Four sliding carriers on a robot platform are tied by four links into a rhombus. Three links already fix its shape, so the fourth comes in two halves that must find their own length and then be locked together by this part.

- Each half is an aluminium bar 8 mm wide and 5 thick, with two M3 threads 5 and 14 mm from the link's middle. The halves' ends stand 1 mm apart.
- The length must adjust by 0.4 mm either way, then hold against about 300 N of push or pull.
- The top of the bars is free. Bearing eyes begin 35 mm either side of the middle.
- The platform is accelerated at 5 g, so mass counts.
- It is locked once, from above, with the platform at mid-stroke.
- 100 a year, in dry air.

What must be locked is a distance that nobody knows beforehand, so the joint has to hold by friction and not by fitted holes.

A flat strip across both halves does this with four M3 screws. Its holes are 3.4 mm, which gives each half 0.2 mm either way and the link 0.4 mm. The 1 mm gap between the halves never closes.

Tightened to about 2 kN each, the two screws in one half hold 2 × 2,000 × 0.15 = 600 N, twice the load.

The strip is 36 mm long, which leaves 4 mm from the outer screws' centres to its ends and stays far from the eyes. It is as wide as the link, 8 mm, and 3 mm thick. Stainless 304 takes the pressure of the small screw heads. Laser cutting makes outline and holes together; it is then tumbled and blackened.

The part in FreeCAD (millimetres):

```python
"""Link splice."""

import FreeCAD as App
import Part
from FreeCAD import Vector

CLEAR = {3: 3.4, 4: 4.5, 5: 5.5, 6: 6.6, 8: 9, 10: 11}
CARRIER_R = 2
LINK_W = 8
SPLICE_L = 36
SPLICE_T = 3
SPLICE_SCREW_X = (5, 14)
SPLICE_SCREWS = [(way * x, 0) for way in (-1, 1) for x in SPLICE_SCREW_X]

splice = Part.makeBox(SPLICE_L, LINK_W, SPLICE_T, Vector(-SPLICE_L / 2, -LINK_W / 2, 0))
upright = [e for e in splice.Edges if e.BoundBox.ZLength > SPLICE_T / 2]
splice = splice.makeFillet(CARRIER_R, upright)
holes = [
    Part.makeCylinder(CLEAR[3] / 2, SPLICE_T + 2, Vector(x, y, -1))
    for x, y in SPLICE_SCREWS
]
splice = splice.cut(holes)

result = splice
Part.show(result)
```
